I need the pin that holds the upper end of the cylinder tilting a screed's front axle. Measured from the front face of the front frame plate, it passes through: plate 0 to 10, boss 10 to 61, a gap from 61 to 149 that holds the cylinder's 87 mm wide eye, boss 149 to 200, rear plate 200 to 210. Every bore is 16 mm.

The eye swings a few degrees on the pin, and the cylinder pushes with 20 kN at full pressure. It may stand out 30 mm beyond either plate. The pin goes in from the front, must not turn in the plates, and must come out with ordinary spanners after years of wet cement. We build 150 a year.

With 20 kN in double shear, a 16 mm pin sees 10 kN on 201 mm², or 50 MPa. Bending counts for more. The eye leaves only 0.5 mm to each boss, so the load crosses close to their edges. Taken over 8 mm of each, the lever is 4 + 0.5 + 4 = 8.5 mm, and 85 N m on 402 mm³ gives 211 MPa. C45 yields at 305 MPa or more, so it is enough. I turn it from 24 mm hexagon bar. The bar's own flats make the head, 8 thick, and no second piece is needed.

The shank is 15.95, a sliding fit in the 16 bores, and runs through both plates, so no thread carries load. It is 209.5 long, half a millimetre short of the 210 stack. The nut therefore pulls the plates against the head and stops the pin from turning. The M12 end is 21 long, which takes a 2.5 washer and a 14.4 lock nut and stays inside the 30 allowed. Zinc plating holds off rust in the rain, but wet cement is alkaline and eats it. The shank and thread therefore go in coated with waterproof grease, renewed once a year, so that a spanner on the head can still turn the pin loose.

The part in build123d (millimetres):

```python
"""Tilt pin."""

from build123d import *

PITCH = {3: 0.5, 5: 0.8, 6: 1, 8: 1.25, 10: 1.5, 12: 1.75, 16: 2, 20: 2.5}  # ISO 261 coarse
SLIP = 0.05  # off the shaft, in running and sliding fits
CLEVIS_PIN = (24, 12, 21)
PIN_HOLE = 16
PIVOT_GAP = 190
PLATE_T = 10
PIVOT_GRIP = PIVOT_GAP + 2 * PLATE_T


def outline(points, corner=fillet):
    """A closed sketch. A third number in a point rounds or breaks that corner."""
    with BuildSketch() as sketch:
        Polygon(*[p[:2] for p in points], align=None)
        for u, v, size in (p for p in points if len(p) > 2 and p[2]):
            corner(sketch.vertices().sort_by_distance((u, v, 0))[0], size)
    return sketch.sketch


def spin(points, mode=Mode.ADD):
    """A turned body about z, from (radius, z, chamfer)."""
    revolve(Plane.XZ * outline(points, chamfer), Axis.Z, mode=mode)


def hexagon(z, across_flats, height, mode=Mode.ADD):
    with BuildSketch(Plane.XY.offset(z)) as sketch:
        RegularPolygon(across_flats / 2, 6, major_radius=False)
    extrude(sketch.sketch, height, mode=mode)


def shoulder_screw(head, d, grip, flats, thread, length):
    """A pivot turned from hexagon bar. z = 0 is its shoulder, and the thread points to +z."""
    root = thread / 2 - 0.7 * PITCH[thread]
    hexagon(-grip - head, flats, head)
    spin([(0, -grip), (d / 2, -grip), (d / 2, 0, 0.5), (root, 0), (root, 1.5 * PITCH[thread]), (thread / 2, 1.5 * PITCH[thread]), (thread / 2, length, 1), (0, length)])


def clevis_pin(grip):
    """Its plain shank runs through both cheeks, and ends 0.5 short so that the nut clamps them."""
    shoulder_screw(8, PIN_HOLE - SLIP, grip - 0.5, *CLEVIS_PIN)


with BuildPart() as pin:
    clevis_pin(PIVOT_GRIP)

result = pin.part
```
